A thumb lever on a toy's remote has to press one of two switches, depending on which way it is rocked. Datum: the pivot axis (mm).

- Housing: fork slots 3.2 wide, 15.4 over both cheeks; face opening 20.4 x 9.2.
- Posts under the axis, 6.2 each side of the middle, end 1.6 below it.
- Switches: plungers 3 across, 3.5 each side of the axis, tops 1.15 below it. Travel 1.3, 3.5 N, self-returning. Cases 6 x 6, tops 2.45 below the axis.
- Overload posts, 8.5 each side, must stop the lever at 26°, when a hard push makes the housing give, before its underside hits the cases.
- A separate thumb grip sits 7.5 above the axis. Its socket is 3.86 x 6.06 at the closed end, 5.5 deep, and its top is at 16.
- The grip is too wide for the opening, so the lever comes from inside.
- 400,000 a year.

The switches' travel sets the swing. A round nub 3.5 mm from the axis drops 1.3 mm at 21.8°. Its 1.15 mm radius rests on the plunger when the lever is centred, so there is no dead play. At the grip's top the thumb needs 3.5 × 3.5 / 16 = 0.8 N.

The rocker's ends follow a 10 mm radius about the axis. They therefore never come closer to the opening than 0.2 mm as it rocks. Its crown is 6 mm high, and its width of 8.8 mm leaves 0.2 mm a side.

At 26° the flat underside would lie 6.5 × tan 26° = 3.2 mm down over the outer edge of a switch's case, which lies only 2.45 mm down. A relief 0.8 mm deep clears it. Outside the relief the full underside lands on the overload post.

Trunnions 3 mm across and 14.8 mm long carry the lever. A drafted stem, 3.8 x 6 mm at its tip, takes the grip. Everything is one ABS injection moulding, with four pockets underneath against sink marks.

The part in CadQuery (millimetres):

```python
"""Lever. Rocks about y; a nub each side of the axis stands on a switch."""

import math
import cadquery as cq

DRAFT = 0.6
FIT = 0.1  # play a side between mouldings
FLOOR = 1.2
RIB = 1.0
MOUND = (29, 15.4)
LEVER_R = 10
LEVER_W = 9
LEVER_CROWN = 6
PADDLE_Z = 7.5
STEM = (3.8, 6, 5.5)
TRUNNION_D = 3
NUB_R = 1.15
NUB_AT, STOP_AT, CASE_RELIEF = 3.5, 8.5, 0.8
SLOPE = math.tan(math.radians(DRAFT))


def rib(x0, x1, y0, y1, root, tip):
    """A rib with this outline at its tip, drafted toward its root."""
    grow = 2 * (tip - root) * SLOPE
    return (
        cq.Workplane("XY", origin=((x0 + x1) / 2, (y0 + y1) / 2, root))
        .rect(abs(x1 - x0) + grow, abs(y1 - y0) + grow)
        .extrude(tip - root, taper=DRAFT)
    )


def lever_side(inset=0):
    """The lever's rocker, seen along its trunnions."""
    crown = (
        cq.Workplane("XZ", origin=(0, LEVER_W, LEVER_CROWN - 2 * LEVER_R))
        .circle(2 * LEVER_R - inset)
        .extrude(2 * LEVER_W)
    )
    return (
        cq.Workplane("XZ", origin=(0, LEVER_W, 0))
        .circle(LEVER_R - inset)
        .extrude(2 * LEVER_W)
        .intersect(crown)
    )


def lever_pockets():
    """Four hollows under the rocker, and a relief over each switch's case."""
    hollows = [
        lever_side(FLOOR).intersect(
            rib(
                end * (TRUNNION_D / 2 + FIT), end * (LEVER_R - 1.6),
                s * RIB, s * (LEVER_W / 2 - FLOOR - FIT),
                0, LEVER_CROWN,
            )
        )
        for end in (-1, 1)
        for s in (-1, 1)
    ]
    return hollows + [
        rib(end * (NUB_AT + NUB_R + 0.3), end * (STOP_AT - 1), -LEVER_W, LEVER_W, 0, CASE_RELIEF)
        for end in (-1, 1)
    ]


trunnions = (
    cq.Workplane("XZ", origin=(0, MOUND[1] / 2 - 0.3, 0))
    .circle(TRUNNION_D / 2)
    .extrude(MOUND[1] - 0.6)
)
nubs = (
    cq.Workplane("XZ", origin=(0, 0.8, 0))
    .pushPoints([(-NUB_AT, 0), (NUB_AT, 0)])
    .circle(NUB_R)
    .extrude(1.6)
)

lever = (
    lever_side()
    .intersect(rib(-LEVER_R - 1, LEVER_R + 1, FIT - LEVER_W / 2, LEVER_W / 2 - FIT, 0, LEVER_CROWN + 1))
    .union(rib(-STEM[0] / 2, STEM[0] / 2, -STEM[1] / 2, STEM[1] / 2, 2, PADDLE_Z + STEM[2]))
    .union(trunnions)
    .union(nubs)
)
for pocket in lever_pockets():
    lever = lever.cut(pocket)

result = lever
```
